Welding wire leaves a closed reel case and must enter its conduit without kinking. Design the piece in between.

Datum: the reel's axis at the case's floor; x forward, y up, z along the axis.
- The case is a thin plastic dish, 326 mm across at z = 56, widening by 3° per side toward its rim. Its 3 mm wall may come out 0.25 mm thicker.
- It has a 48 mm opening along the upward line x = 124, z = 56, and two 4.5 mm holes at z = 56, at 14° and 62° from x toward y.
- The winding is 95 mm wide about z = 56 and up to 276 mm across.
- The conduit's fitting has an M16 x 1.5 thread and a nut 22 mm across flats, 5 mm thick. It points up.

The wire pulls with up to 30 N. Dusty air; 120 a year.

The part must fit a drafted round wall, guide wire that wanders sideways, and hold a nut. Printed in PA12, all three come in one piece without a tool, and nylon slides well on wire.

A saddle 60 mm wide follows the case wall from 10° to 66°. It is 2.75 mm thick and drawn 0.25 mm off the nominal wall, so a thick-formed case still fits. Two M4 screws hold it through the case's holes, square to the wall.

The funnel narrows from 48 mm to a 13 mm throat over 30 mm. The throat lies 158 mm above the reel's axis. The wire leaves a full winding on a tangent, 13 mm above the axis and 13.4 mm to the side of the throat. From the winding's edge, √(47.5² + 13.4²) / 145 gives an entry angle of about 19°. A throat nearer the reel would bend the wire more.

The nut slides sideways into a 5.3 mm pocket that stops it turning. The 5 mm of nylon above it is clamped between nut and fitting.

The part in OpenSCAD (millimetres):

```openscad
/* Reel outlet. */

$fn = 96;

REEL_D = 330;
REEL_WALL = 3;
REEL_SPLIT = 96;
SPOOL_W = 103;
BRAKE_WASHER = [50.2, 90, 1.5];
SPOOL_Z = REEL_WALL + BRAKE_WASHER[2];
WIRE_OUTLET = [124, 174, SPOOL_Z + SPOOL_W / 2];
FUNNEL_D = 48;
FUNNEL_L = 46;
FITTING_M = 16;
REEL_DRAFT = 3;
OUTLET_RIM = REEL_D / 2 - (REEL_SPLIT - WIRE_OUTLET.z) * tan(REEL_DRAFT);
FUNNEL_SCREWS = [14, 62];  // angles about the reel
FITTING_NUT = -5;  // the nut slides into a pocket
SADDLE_GAP = 0.25;  // the saddle allows for the formed wall, which comes out that much thicker
NUT_FLATS = 22;

z = WIRE_OUTLET.z;
r = FUNNEL_D / 2;
t = REEL_WALL;
bore = FITTING_M / 2 + 0.2;
flat = NUT_FLATS / 2 + 0.2;

function polar(r, angle) = [r * cos(angle), r * sin(angle)];

// The drafted reel case, or what lies less inside it.
module dish(less) {
    rim = REEL_D / 2 - less;
    h = REEL_SPLIT - less;
    translate([0, 0, less])
        cylinder(h = h, r1 = rim - h * tan(REEL_DRAFT), r2 = rim, $fn = 360);
}

// Places children at the outlet, with their z pointing out along the wire.
module at_outlet() {
    translate(WIRE_OUTLET) rotate([-90, 0, 0]) children();
}

module saddle() {
    intersection() {
        dish(-t);
        translate([0, 0, z - 30])
            linear_extrude(60)
                polygon([[0, 0], polar(300, 10), polar(300, 66)]);
    }
}

module funnel() {
    rotate_extrude()
        polygon([[0, 0], [16, 0], [16, -20], [r + t, 2 - FUNNEL_L], [r + t, -122], [0, -122]]);
}

module funnel_bore() {
    rotate_extrude()
        polygon([
            [0, 1], [bore, 1], [bore, -14.5], [6.5, -14.5], [6.5, -16],
            [r, -FUNNEL_L], [r, -118], [0, -118]
        ]);
}

// A hexagon for the nut, open towards +x.
module nut_pocket() {
    thick = 5.3;
    translate([0, 0, FITTING_NUT - thick])
        linear_extrude(thick)
            hull() {
                circle(r = flat / cos(30), $fn = 6);
                translate([0, -flat]) square([20, 2 * flat]);
            }
}

module screw_holes() {
    for (a = FUNNEL_SCREWS)
        rotate([0, 0, a])
            translate([OUTLET_RIM, 0, z])
                rotate([0, 90 + REEL_DRAFT, 0])
                    translate([0, 0, -0.6])
                        cylinder(d = 4.5, h = t + 1.2);
}

difference() {
    union() {
        saddle();
        at_outlet() funnel();
    }
    dish(-SADDLE_GAP);
    at_outlet() {
        funnel_bore();
        nut_pocket();
    }
    screw_holes();
}
```
